The rear hand holds an air hammer by this sleeve, in oily gloves, while a lever above it is squeezed.
- It covers 60 mm of steel body, 33 mm across. The first 14 mm belong to one piece, which has two spanner flats 30 mm apart; the rest belongs to the next.
- A groove in the body, 3 mm wide and 0.6 mm deep, is centred 51 mm from the front end. A 34 mm shoulder stands at the rear end.
- The squeezed lever comes down on the top. Its underside is crowned to 15.5 mm radius and its crest stops about 19 mm above the body's axis. The squeeze can reach 100 N.
- It must not creep or turn under the hammer's shaking, and must come off for a spanner.
- At most 43 mm across when fitted.
- Quantity: 6,000 a year.

Oil, shaking and removal without glue call for a stretchy sleeve. I mould it in TPU; 6,000 a year pays for the mould.

The bore is 31.5 mm at its waist and 32.4 mm at the mouths, so on a 33 mm body it is stretched by 2 to 5% and holds by friction. A bead 0.6 mm high, 51 mm from the front, drops into the body's groove and stops creep. The bore widens from the bead to both ends, which lets two cores meet there and draw out.

Outside it is 36.6 mm, with a panel raised 0.5 mm, so 37.6 mm as moulded and about 39 mm when stretched. The wall is about 2.5 mm, enough to cushion the lever. A small lip marks the front end.

Rows of pads 0.45 mm high give gloves some bite. Their sides slope at 45 degrees, and the seam and ovals go only 0.4 mm below the main surface, so the two mould halves can part.

The model, in FreeCAD:

```python
"""Grip."""

from math import cos, radians, sin
import FreeCAD as App
import Part
from FreeCAD import Vector

EDGE = 0.4
GRIP_L = 60
GRIP_D = 36.6
EMBOSS = 0.5
LIP_L = 2.5
GRIP_EDGE = 0.8
GRIP_MOUTH, GRIP_WAIST = 32.4, 31.5  # drawn as moulded; on the tool it is stretched to the body's size
BEAD_AT, BEAD_W, BEAD_H = 51, 3, 0.6  # a ring at its waist lies in the body's groove
OVAL_AT, OVAL_CONE = 32.5, ((19, 17, 13.3), (14.3, 12.3, 5.8))  # its sloping rim: distance from the axis, half length, half height
SEAM_W, SINK, PAD_H, PAD_ROOT = 0.6, 0.4, 0.45, 0.15
PANEL = ((16, 22, 0), (16, 18, 0), (26, 14.2, 30), (62, -13.6, 0), (62, -6, 0), (45.8, 7.5, 4.5), (45.8, 15.6, 4), (62, 14.4, 0), (62, 22, 0))  # x, z, corner radius
SMALL_PAD, BIG_PAD = (4.8, 2.2, 5.8), (6.4, 3.8, 7.7)  # length, width, pitch
PAD_ROWS = ((43, BIG_PAD, 11.7, 2), (27, SMALL_PAD, 8, 3), (13, SMALL_PAD, 11, 1), (0, SMALL_PAD, 7, 2), (-13, SMALL_PAD, 11, 1),
            (-27, SMALL_PAD, 8, 3), (-27, SMALL_PAD, 44.5, 2), (-43, BIG_PAD, 11.7, 6))  # angle, pad, first place, count


def chamfered(corners):
    """Corners (x, diameter) of a turned outline; one with a third size is chamfered by it."""
    points = []
    for k, (x, d, *size) in enumerate(corners):
        if not size:
            points.append((x, d))
            continue
        for other in (corners[k - 1], corners[(k + 1) % len(corners)]):
            way = Vector(other[0] - x, (other[1] - d) / 2, 0).normalize() * size[0]
            points.append((x + way.x, d + 2 * way.y))
    return points


def turned(*corners):
    """A piece revolved about the x axis from the corners of its half section."""
    outline = [Vector(x, 0, -d / 2) for x, d in chamfered(corners)]
    section = Part.Face(Part.makePolygon(outline + outline[:1]))
    return section.revolve(Vector(0, 0, 0), Vector(1, 0, 0), 360)


def grip_bore(mouth):
    """Corners of the grip's bore, from one mouth to the crest of its bead."""
    foot = BEAD_AT + (BEAD_W if mouth > BEAD_AT else -BEAD_W) / 2
    return [(mouth, GRIP_MOUTH), (foot, GRIP_WAIST), ((foot + BEAD_AT) / 2, GRIP_WAIST - 2 * BEAD_H)]


def make_pad(length, width):
    """A pad with rounded corners and sides sloping at 45 degrees, standing on the XY plane."""
    height = PAD_ROOT + PAD_H
    pad = Part.makeBox(length, width, 2 * height, Vector(-length / 2, -width / 2, -height))
    pad = pad.makeFillet(0.4 * width, [e for e in pad.Edges if e.BoundBox.ZLength > height])
    top = max(pad.Faces, key=lambda f: f.CenterOfMass.z)
    pad = pad.makeChamfer(height, top.Edges)
    return pad.cut(Part.makeBox(2 * length, 2 * width, 2 * height, Vector(-length, -width, -2 * height)))


high = GRIP_D + 2 * EMBOSS
corners = [Vector(x, high, z) for x, z, _ in PANEL]
panel = Part.Face(Part.makePolygon(corners + corners[:1])).extrude(Vector(0, -2 * high, 0))
for x, z, radius in PANEL:
    if radius:
        corner = min(panel.Edges, key=lambda e: (e.CenterOfMass - Vector(x, 0, z)).Length)
        panel = panel.makeFillet(radius, [corner])

# the seam round the panel
side_face = max(panel.Faces, key=lambda f: f.CenterOfMass.y)
seam = side_face.OuterWire.makeOffset2D(SEAM_W, 2)
sunken = Part.Face(seam).extrude(Vector(0, -2 * high, 0)).cut(panel)
for side in (1, -1):  # the ovals, with sloping rims
    rings = []
    for at, half_length, half_height in OVAL_CONE:
        centre = Vector(OVAL_AT, -side * at, 0)
        ellipse = Part.Ellipse(centre + Vector(half_length, 0, 0), centre + Vector(0, 0, half_height), centre)
        rings.append(Part.Wire(ellipse.toShape()))
    sunken = sunken.fuse(Part.makeLoft(rings, True, False))
core_d = GRIP_D - 2 * SINK
sunken = sunken.cut(turned((-GRIP_L, core_d), (2 * GRIP_L, core_d), (2 * GRIP_L, 0), (-GRIP_L, 0)))

pads = []
for angle, (length, width, pitch), first, count in PAD_ROWS:
    pad = make_pad(length, width)
    for side in (1, -1):
        out = Vector(0, side * cos(radians(angle)), sin(radians(angle)))
        turn = App.Rotation(Vector(0, 0, 1), out)
        for k in range(count):
            placed = pad.copy()
            placed.Placement = App.Placement(out * (GRIP_D / 2 - PAD_ROOT) + Vector(first + k * pitch, 0, 0), turn)
            pads.append(placed)

raised = turned((0, high), (GRIP_L, high, GRIP_EDGE + EMBOSS), (GRIP_L, 0), (0, 0)).common(panel)
body = turned((0, high, EDGE), (LIP_L / 3, high), (LIP_L, GRIP_D), (GRIP_L, GRIP_D, GRIP_EDGE), (GRIP_L, 0), (0, 0))
body = body.rotated(Vector(0, 0, 0), Vector(1, 0, 0), 180)  # its closing line goes under the panel
grip = raised.fuse(body.cut(panel)).cut(sunken).removeSplitter()
grip = grip.multiFuse(pads)
grip = grip.cut(turned((0, 0), *grip_bore(0), *grip_bore(GRIP_L)[::-1], (GRIP_L, 0)))

result = grip
Part.show(result)
```
